A cassette deck turns each tape hub with one of these; a set uses two identical ones, so 400,000 a year. Heights are from the deck plate's face.

- It turns on a fixed steel pin, 2.5 across, whose head is 4.2 across with its underside at 10.5.
- It rests on a 5.5 mm pad, 0.2 high, and must rub there lightly to keep the tape taut.
- A coil spring, 4.1 outside and 3.5 long when fitted, goes round the pin under the head and presses the part down with 0.36 N.
- The cassette (IEC 60094-7) lies between 13.65 and 22.35. The part must enter its hub easily and drive the hub's inward teeth.
- Drive: module 0.6 gears, 20 degrees, at heights 0.2 to 3.4. One has 20 teeth at 15 mm; in the other position, one has 17 teeth at 14.1 mm.
- Torque: 6.4 N mm at most. No oil near the tape.

Both centre distances give the same wheel: 15 × 2 / 0.6 − 20 = 30 teeth, and 14.1 × 2 / 0.6 − 17 = 30. At 9 mm pitch radius, 6.4 N mm is only 0.7 N on a tooth, so a 3 mm wide moulded gear is ample. Acetal runs dry on the steel pin and rubs evenly on the pad, and one moulding makes gear and spindle together.

The bore is 2.72 mm, a free fit on the pin, and 6.8 mm long. At height 7 it opens to 4.5 mm. That step seats the spring 3.5 mm below the pin's head, and the hollow turns clear of the head.

The spindle is about 7 mm across and ends at 22, within the cassette. Three blades, 1.5 mm thick at the foot and reaching 4.8 mm from the axis where they enter the hub, drive its teeth. Their tips taper, so a cassette finds its way on.

CAD program (FreeCAD, mm):

```python
"""Reel."""

from math import acos, cos, degrees, pi, radians, sin, tan
import FreeCAD as App
import Part
from FreeCAD import Vector

MODULE = 0.6
REEL_TEETH = 30
RUNNING = 2.72

Z = Vector(0, 0, 1)


def polar(r, angle):
    return Vector(r * cos(radians(angle)), r * sin(radians(angle)), 0)


def spun(*points):
    """A solid of revolution from (radius, height) points."""
    outline = Part.makePolygon([Vector(r, 0, z) for r, z in points + points[:1]])
    return Part.Face(outline).revolve(Vector(), Z, 360)


def gear(teeth, backlash=0.1):
    """The outline of a 20 degree involute gear with a tooth on +x."""
    pitch, pressure = MODULE * teeth / 2, radians(20)
    base, root, tip = pitch * cos(pressure), pitch - 1.25 * MODULE, pitch + MODULE

    def roll(r):
        a = acos(min(base / r, 1))
        return tan(a) - a

    def half(r):
        return degrees((pi * MODULE - backlash) / 4 / pitch + roll(pitch) - roll(r))

    edges = []
    for k in range(teeth):
        up, down = ([polar(r, 360 * k / teeth + s * half(r)) for r in (root, pitch, tip)] for s in (-1, 1))
        following = polar(root, 360 * (k + 1) / teeth - half(root))
        edges += [
            Part.Arc(*up).toShape(),
            Part.LineSegment(up[2], down[2]).toShape(),
            Part.Arc(down[2], down[1], down[0]).toShape(),
            Part.LineSegment(down[0], following).toShape(),
        ]
    return Part.Wire(edges)


hub = spun((0, 3.2), (3.7, 3.2), (3.5, 20), (3.2, 22), (2.4, 22), (2.25, 7), (0, 7))

# drive the cassette's hub
length, width, height = 1.9, 1.5, 18.8
inset = height * tan(radians(0.6))
x, y = length / 2, width / 2
blade = Part.makeWedge(
    -x, 0, -y, -y + inset, -x + inset,
    x, height, y, y - inset, x - inset,
)
blade = blade.rotated(Vector(), Vector(1, 0, 0), 90).translated(Vector(3.95, 0, 3.2))
envelope = spun((0, 0), (5, 0), (5, 19), (3.2, 21.8), (0, 21.8))
blades = [blade.rotated(Vector(), Z, angle).common(envelope) for angle in (0, 120, 240)]

bore = Part.makeCylinder(RUNNING / 2, 11)

reel = (
    Part.Face(gear(REEL_TEETH))
    .extrude(Vector(0, 0, 3))
    .translated(Vector(0, 0, 0.2))
    .multiFuse([hub] + blades)
    .cut(bore)
    .removeSplitter()
)

result = reel
Part.show(result)
```
